Design the shaft that carries a circular saw's blade. All lengths run from its inner end.

- Bearing 607 (7 mm bore): 0 to 6 mm.
- Gear, 12 mm bore, 10.5 mm wide: 7 to 17.5 mm, driven by a 4 x 4 x 8 parallel key centred at 12 mm.
- Bearing 6002 (15 mm bore, inner ring 20.4 mm outside): 27 to 36 mm.
- Blade flange from 36 mm, with a 15.05 mm bore and two flats 12.05 mm apart, which start by 36.8 mm.
- The outer flange's dog reaches down to 40.3 mm, between the same flats, when no blade is fitted.
- An M6 bolt clamps the blade; its tip comes to 29.5 mm without a blade and 31.5 mm with the thickest.

It turns at 4,900 rpm and must carry 8 N m from gear to flange. The gear adds 450 N sideways and 112 N of thrust toward the blade. Grease inside, dust outside. Yearly need: 100,000.

Torque enters at the key and leaves at the flats. At 6 mm radius 8 N m is 1,330 N, and the keyseat's flank, 2.2 mm deep and 4 mm long between the key's round ends, sees about 150 MPa. I use 42CrMo4, turned from bar, milled, hardened, and ground on the seats.

The diameters fall away on both sides of a 19 mm collar. Gear and inner bearing go on from one end, the large bearing and the flange from the other. The collar locates the gear at 17.5 mm and the bearing at 27 mm, and stays under the bearing's 20.4 mm inner ring. A 10 mm step keeps the gear 1 mm from the small bearing.

The journals are 0.006 mm over size for a light press fit, and the gear's seat is 12.02 mm. The nose is 14.95 mm with flats 11.95 mm apart, so the flange slides on. It ends at 40 mm, 0.3 mm short of the dog. The M6 thread is 13 mm deep, which gives the bolt 8.5 mm of hold with the thickest blade.

The model, in FreeCAD:

```python
"""Spindle. Z runs along it toward the blade, with 0 at the blade's seat; the inner end is at -42, so the brief's lengths are z + 42."""

import FreeCAD as App
import Part
from FreeCAD import Vector

GEAR_Z = (-35, -24.5)
NOSE_BEARING = (15, 32, 9, 20.4, -15)  # 6002
TAIL_BEARING = (7, 19, 6, 10.8, -42)  # 607
K5 = 0.006
SPINDLE_FLATS = 12
SPINDLE_END_Z = -2
NOSE_D, NOSE_FLATS = 14.95, SPINDLE_FLATS - 0.05  # of the spindle's nose and the outer flange's dog
GEAR_BORE = 12
KEY = (4, 8)
KEY_Z = -30
PITCH, TAP_ROOM = {4: 0.7, 5: 0.8, 6: 1}, 2

SPINDLE = [(TAIL_BEARING[0] + K5, -42, -36), (10, -36, GEAR_Z[0]), (GEAR_BORE + 0.02, *GEAR_Z), (19, GEAR_Z[1], -15), (NOSE_BEARING[0] + K5, -15, -6), (NOSE_D, -6, SPINDLE_END_Z)]
SPINDLE_FLAT_Z, BOLT_HOLE_Z = -5.5, -15


def stepped(steps):
    cylinders = [Part.makeCylinder(d / 2, top - bottom, Vector(0, 0, bottom)) for d, bottom, top in steps]
    return cylinders[0].multiFuse(cylinders[1:])


def make_spindle():
    flats = [
        Part.makeBox(20, 10, SPINDLE_END_Z - SPINDLE_FLAT_Z, Vector(-10, y, SPINDLE_FLAT_Z))
        for y in (-NOSE_FLATS / 2 - 10, NOSE_FLATS / 2)
    ]
    # A blind tapped hole, drilled on past its thread.
    d, length = 6, SPINDLE_END_Z - BOLT_HOLE_Z
    end, down = Vector(0, 0, SPINDLE_END_Z), Vector(0, 0, -1)
    thread = Part.makeCylinder(d / 2, length, end, down)
    drill = Part.makeCylinder((d - PITCH[d]) / 2, length + TAP_ROOM, end, down)
    key = make_key().translated(Vector(GEAR_BORE / 2 - 2.5, 0, KEY_Z))

    spindle = stepped(SPINDLE)
    for tool in (*flats, thread, drill, key):
        spindle = spindle.cut(tool)
    return spindle


def make_key():
    r, h = KEY[0] / 2, KEY[1] / 2
    z = h - r
    outline = [
        Part.Arc(Vector(0, r, z), Vector(0, 0, h), Vector(0, -r, z)),
        Part.LineSegment(Vector(0, -r, z), Vector(0, -r, -z)),
        Part.Arc(Vector(0, -r, -z), Vector(0, 0, -h), Vector(0, r, -z)),
        Part.LineSegment(Vector(0, r, -z), Vector(0, r, z)),
    ]
    return Part.Face(Part.Wire([curve.toShape() for curve in outline])).extrude(Vector(KEY[0], 0, 0))


result = make_spindle()
Part.show(result)
```
